A pool robot sucks debris through a slot 180 mm wide and 20 mm long in its flat underside, 17.5 mm above the pool floor. This part follows the slot and steers leaves and grit into it across about 250 mm of width, and it must give way over drain covers without marking the liner. Measured from the slot's centre, with distances toward the rear, the underside has four 3.2 mm holes through 6 mm of plastic at ±76 / 17.5 and ±118 / 0.5 mm, and two screw points at ±25 / 17.5 mm, each in a collar 5 mm across and 1.7 mm high. The slot's edge is flared by 1 mm, and nothing may hang lower than 8 mm above the floor. It works in chlorinated or salt water; 20,000 are needed a year.

The blade has to bend over obstacles, so it is moulded in TPE. It is 2.4 mm from front to back and hangs 8.5 mm below the underside, which leaves 9 mm to the floor. Behind the slot it runs straight for 180 mm; beyond that each wing sweeps 23 mm forward over 38 mm, so debris outside the slot is led inward. Six slits cut the blade into seven tongues, and one can fold over a bump while the rest stay down.

A 2 mm flange carries the blade. Four plugs with 4.2 mm heads pull through the 3.2 mm holes and hold the outer parts without screws. Only 3 mm of nose lies beyond the widest part of each head, so a nose alone would still be hidden in the 6 mm deep hole when the head jams at the mouth. Each nose therefore runs on into a tail 15 mm long, which tapers from 2.8 to 2.3 mm so that it leaves the mould easily. It gives about 10 mm to grip and is cut off at the nose once the head is through. At the two screw points the flange has 5 mm holes round the collars. It stands 0.3 mm higher than they do, so a washer pinches it lightly and the collar takes the screw's force. The flange stops 1.5 mm short of the flared slot. All its top faces lie in one plane, where a simple two-plate mould parts.

The model, in CadQuery:

```python
"""Scraper. A soft blade behind the inlet slot, which steers debris into it. Plugs pulled through the robot's underside hold its wings.
The origin is on the pool floor, 87 mm behind the slot's centre; +y points to the rear and +z up."""

import math
import cadquery as cq

WALL = 3
DRAFT = 1.0
COLLAR_D = 5
FLOOR_Z = 20.5
SCRAPER_SCREW = (25, -69.5)
SCRAPER, SCRAPER_Z, SCRAPER_SLITS = [(90, -63), (128, -86)], 9, (17, 52, 87)
SCRAPER_PLUGS = [(76, -69.5), (118, -86.5)]
PLUG_TAIL = 15  # to pull each plug's head through its 6 mm deep hole by; then it is cut off at the nose


def lean(depth, degrees=DRAFT):
    """How far a drafted face moves over that depth."""
    return abs(depth) * math.tan(math.radians(degrees))


def sides(places):
    return [(s * x, y) for x, y in places for s in (1, -1)]


def edge(wide):
    return [*((-x, y) for x, y in reversed(SCRAPER)), *SCRAPER,
            *((x, y - wide) for x, y in reversed(SCRAPER)), *((-x, y - wide) for x, y in SCRAPER)]


top, bulb = FLOOR_Z - WALL, FLOOR_Z + WALL
plug = (
    cq.Workplane("XZ")
    .polyline([(0, top), (1.55, top), (1.55, bulb), (2.1, bulb + 0.3), (2.1, bulb + 0.7), (1.4, bulb + 3.7),
               (1.4 - lean(PLUG_TAIL), bulb + 3.7 + PLUG_TAIL), (0, bulb + 3.7 + PLUG_TAIL)])
    .close()
    .revolve(360, (0, 0, 0), (0, 1, 0))
)

flange = cq.Workplane("XY", origin=(0, 0, top - 2)).polyline(edge(11.5)).close().extrude(2)
blade = cq.Workplane("XY", origin=(0, 0, SCRAPER_Z)).polyline(edge(2.4)).close().extrude(top - SCRAPER_Z)
slits = cq.Workplane("XY").pushPoints(sides([(x, -65) for x in SCRAPER_SLITS])).rect(1.2, 10).extrude(top - 2)
screws = cq.Workplane("XY", origin=(0, 0, top - 2)).pushPoints(sides([SCRAPER_SCREW])).circle(COLLAR_D / 2).extrude(2)

scraper = flange.union(blade)
for x, y in sides(SCRAPER_PLUGS):
    scraper = scraper.union(plug.translate((x, y, 0)))

result = scraper.cut(slits).cut(screws)
```
